Please design the floor and sides of the hull of a tracked firefighting robot; we need 20 a year. Datum: ground, midway between the tracks, y forward, z up.

- Tracks: inner edges at x ±230. Their front arc has radius 130 about y 450, z 130, and must meet a kerb before the hull does.
- End plates: inner faces at y −530 and 567. The front one slopes back at 45° below z 128.
- Deck: rests at z 351. Five M8 weld nuts a side, pilot 10.5, at y −424, −215, −6, 203 and 412, z 318.
- Track frames: M12 bolts each side at y −138, −88, 198 and 248, z 150.
- Final drives: 84 mm pilot at y −450, z 130, with four M8 on a 108 circle at 45°.

Ground clearance is at least 50. The robot weighs 285 kg and may stand on one track. Expect water, grit and knocks.

One blank of 3 mm S235 with two bends makes floor and both sides, so there is no long seam along the bottom edges. Laser cutting and bending need no tooling at 20 a year, and mild steel welds easily to the end plates. It is painted after welding.

The outside width is 440, which leaves 10 to each track. The floor lies at z 58 and the sides end at z 351, where the deck rests.

A square nose at y 570 would lie 140 from the front wheel's centre, 10 outside the track's arc. The floor therefore stops at y 506 and the sides are cut at 45° to match the front plate.

With all the weight on one track, four M12 bolts carry 2,800 / 4 = 700 N each. On 12 × 3 mm of sheet that is 19 MPa; cross plates behind must take the bending. The drive holes are 84.4 and clear the pilot.

The model, in OpenSCAD:

```openscad
/* Tub. */

$fn = 96;
eps = 0.1;

SIDES = [1, -1];  // right, left
clear_8 = 9;
clear_12 = 13.5;
sheet_t = 3;
bend_r = 3;
track_pitch = 72;
track_links = 34;
sprocket_teeth = 9;
axle_z = 130;
wheel_y = (track_links - sprocket_teeth) * track_pitch / 4;  // idler at +, sprocket at -
hull_half = 220;
hull_rear = -530;
hull_front = 567;
hull_floor = 58;
hull_top = 351;
bow = 70;  // the nose slopes back inside the tracks' arc, so that they meet a kerb first
deck_screw_ys = [for (k = [-2:2]) -6 + 209 * k];
deck_screw_z = 318;
deck_nut_pilot = 10.5;
pad_ys = [-113, 223];
pad_z = 150;
pad_pitch = 50;
drive_pilot_d = 84;
drive_holes = [for (a = [45, 135, 225, 315]) 54 * [cos(a), sin(a)]];

bend = sheet_t + bend_r;
toe = hull_front + sheet_t - bow + bend;

// A filled trough with bottom corners of radius r about the bends' centres.
module trough(r, top) {
    half = hull_half - bend + r;
    hull() {
        for (s = SIDES)
            translate([s * (hull_half - bend), hull_floor + bend])
                circle(r);
        translate([-half, top - 1])
            square([2 * half, 1]);
    }
}

// The section of the bent sheet.
module folded() {
    difference() {
        trough(bend, hull_top);
        trough(bend_r, hull_top + eps);
    }
}

// Extrudes a profile in y and z across the whole width.
module across_hull() {
    rotate([90, 0, 90])
        linear_extrude(2 * (hull_half + eps), center = true)
            children();
}

// Holes through both walls, at points in y and z.
module drilled(d, at) {
    across_hull()
        for (p = at)
            translate(p)
                circle(d = d);
}

difference() {
    translate([0, hull_front, 0])
        rotate([90, 0, 0])
            linear_extrude(hull_front - hull_rear)
                folded();

    drilled(deck_nut_pilot, [for (y = deck_screw_ys) [y, deck_screw_z]]);
    drilled(clear_12, [for (y = pad_ys, k = SIDES) [y + k * pad_pitch / 2, pad_z]]);
    drilled(drive_pilot_d + 0.4, [[-wheel_y, axle_z]]);
    drilled(clear_8, [for (p = drive_holes) p + [-wheel_y, axle_z]]);

    // nose
    across_hull()
        polygon([
            [toe, hull_floor - eps],
            [hull_front + eps, hull_floor - eps],
            [hull_front + eps, hull_floor + bow - sheet_t + eps],
            [toe, hull_floor + bend]
        ]);
}
```
